Two safety-gear blocks catch a crane's carriage if its rope breaks. One sits on each guide rail, and both must float together by 2 mm, fore and aft, before they grip. This part makes them one unit.

Datum: the crane's middle, and the height of the shaft that joins the blocks' cams.
- Each block, 31 kg, has tapped M10 holes in its flat back at ±248 mm, 50 and 90 mm above the datum. Both backs lie in one plane. A block's centre of mass is about 265 mm from the crane's middle and 130 mm in from its back.
- Fixed cheeks stand at ±275 mm; nothing that floats may touch them.
- The braking force goes from the blocks straight into the carriage, not through this part.
- The joined pair is lifted in by this part's middle.
- 20 a year.

No braking force passes through, so handling sets the strength. Lifted by its middle, the bar carries 304 N at 265 mm on each side, or 81 N m. The blocks' weight lies 130 mm to one side of it, so on a sling the pair tips and the bar bends mostly across its 10 mm thickness. Taken as lying quite flat, its section modulus is 76 x 10²/6 = 1,267 mm³, and it sees 80,600/1,267 = 64 MPa, against a yield of 235 MPa. Plain S235 is enough.

The thickness is there to keep both backs in one plane when the bolts are tight. Two bolts at each end, 40 mm apart, stop a block from tilting on the bar; one bolt would let it swing.

The bar is 540 mm long. Its ends at ±270 mm stay 5 mm short of the fixed cheeks, so nothing rubs during the 2 mm float, and still leave 22 mm from hole centre to end. The 11 mm holes give the blocks a little room to settle on their rails before tightening. It is a flat laser blank with 5 mm corner radii, with no bending or machining.

The model, in build123d:

```python
"""Safety tie bar, drawn lying flat: X runs across the crane and Y upward, both from the datum, and the blocks' backs lie at Z = 0."""

from build123d import *

def grid(xs, ys):
    return [(x, y) for x in xs for y in ys]


CLEAR = {3: 3.2, 4: 4.5, 6: 6.6, 8: 9, 10: 11, 12: 13.5, 14: 16, 16: 17.5, 20: 22, 24: 26}  # clearance holes, to ISO 273 except for M14
MAST_Y = 210
GUIDE_H = 60
GUIDE_Y = MAST_Y + GUIDE_H
SHOE_Y = 248
TIE_BAR_T = 10
TIE_BAR_BOLTS = grid((-SHOE_Y, SHOE_Y), (50, 90))


def outline(points, plane=Plane.XY):
    """A sketch through corners (x, y), or (x, y, radius) where they are rounded."""
    if sum(a[0] * b[1] - a[1] * b[0] for a, b in zip(points, points[1:] + points[:1])) < 0:
        points = points[::-1]
    with BuildSketch(plane) as sketch:
        Polygon(*[p[:2] for p in points], align=None)
        for x, y, radius in (p for p in points if len(p) > 2 and p[2]):
            fillet(sketch.vertices().sort_by_distance((x, y, 0))[0], radius)
    return sketch.sketch


def prism(points, length, plane=Plane.XY, mode=Mode.ADD):
    extrude(outline(points, plane), length, dir=plane.z_dir, mode=mode)


def rod(d, z0, z1, spots=((0, 0),), plane=Plane.XY, mode=Mode.ADD):
    with BuildSketch(plane.offset(z0)) as sketch:
        with Locations(*spots):
            Circle(d / 2)
    extrude(sketch.sketch, z1 - z0, dir=plane.z_dir, mode=mode)


def holes(d, spots=((0, 0),), z0=-700, z1=700, plane=Plane.XY):
    rod(d, z0, z1, spots, plane, Mode.SUBTRACT)


def rect(x0, x1, y0, y1, radius=0):
    return [(x0, y0, radius), (x1, y0, radius), (x1, y1, radius), (x0, y1, radius)]


with BuildPart() as p:
    prism(rect(-GUIDE_Y, GUIDE_Y, 32, 108, 5), TIE_BAR_T)
    holes(CLEAR[10], TIE_BAR_BOLTS)

result = p.part
```
